- The part of a walking robot's foot that touches the ground: it must grip stone when the shin leans and shield the mechanism above it from sand.
- It is carried by a metal disc, 24 mm across and 2 mm thick, whose underside is 6.5 mm above the sole's lowest point. The disc moves up by 1.8 mm under load.
- A fixed skirt surrounds the moving parts: 34.8 mm inside, 38 mm outside, lower edge 12 mm above the lowest point. Its ceiling is at 22.
- In the middle, a fixed boss 18 mm across comes down to 18.
- The sole must never rub on the skirt or hold the disc back.
- Design load 26 N, partly sideways.
- 30 a year, plus spares, since it wears.

Grip calls for real rubber, so the sole is natural rubber pressed in a small two-part mould. The shape is round and has no undercut, which keeps that mould cheap.

The underside is a dome of 25.4 mm radius with a rounded edge, so a leaning shin still meets the ground on a smooth surface. The disc fits a 24.2 mm pocket and is bonded there, with 6.5 mm of rubber under its middle.

A 1.2 mm thick collar, 33.6 mm across, rises inside the skirt with a 0.6 mm gap. It overlaps the skirt by 6 mm and stays 2.2 mm below the ceiling at full stroke. The gap opens downward over a sloping shoulder, which sheds sand. The shoulder's widest edge, 35 mm, stays below the skirt even with the foot pressed.

Inside, the collar tapers by 0.5 mm so that the core pulls out.

CAD program (CadQuery, mm):

```python
"""Foot sole. A rubber dome, pushed over the plunger's head and bonded to it.
Its collar and the skirt make a labyrinth that opens downward, over a slope that sheds sand."""

import math

import cadquery as cq

SOLE_D, SOLE_H, SOLE_CROWN, SOLE_POCKET_D = 35, 10.5, 7, 24.2
COLLAR_D, COLLAR_WALL, COLLAR_TOP = 33.6, 1.2, 18  # the sole's collar runs inside the skirt with a gap of 0.6
SOLE_SHOULDER = 9
HEAD_LOW = 6.5

outside, inside = COLLAR_D / 2, COLLAR_D / 2 - COLLAR_WALL

# the dome's arc leaves the axis level
dome_r = ((SOLE_D / 2) ** 2 + SOLE_CROWN**2) / (2 * SOLE_CROWN)
half_angle = math.atan2(SOLE_CROWN, SOLE_D / 2)
dome_mid = (dome_r * math.sin(half_angle), dome_r * (1 - math.cos(half_angle)))

sole = (
    cq.Workplane("XZ")
    .moveTo(0, 0)
    .threePointArc(dome_mid, (SOLE_D / 2, SOLE_CROWN))
    .lineTo(SOLE_D / 2, SOLE_SHOULDER)
    .lineTo(outside, SOLE_H)
    .lineTo(outside, COLLAR_TOP)
    .lineTo(inside, COLLAR_TOP)
    .lineTo(inside - 0.5, SOLE_H)
    .lineTo(SOLE_POCKET_D / 2, SOLE_H)
    .lineTo(SOLE_POCKET_D / 2, HEAD_LOW)
    .lineTo(0, HEAD_LOW)
    .close()
    .revolve(360, (0, 0), (0, 1))
)

# the pocket's mouth, then the rim of the dome
sole = sole.edges("%CIRCLE").edges(cq.selectors.RadiusNthSelector(0)).edges(">Z").chamfer(1)
sole = sole.edges("%CIRCLE").filter(lambda e: abs(e.Center().z - SOLE_CROWN) < 0.01).fillet(4)

result = sole
```
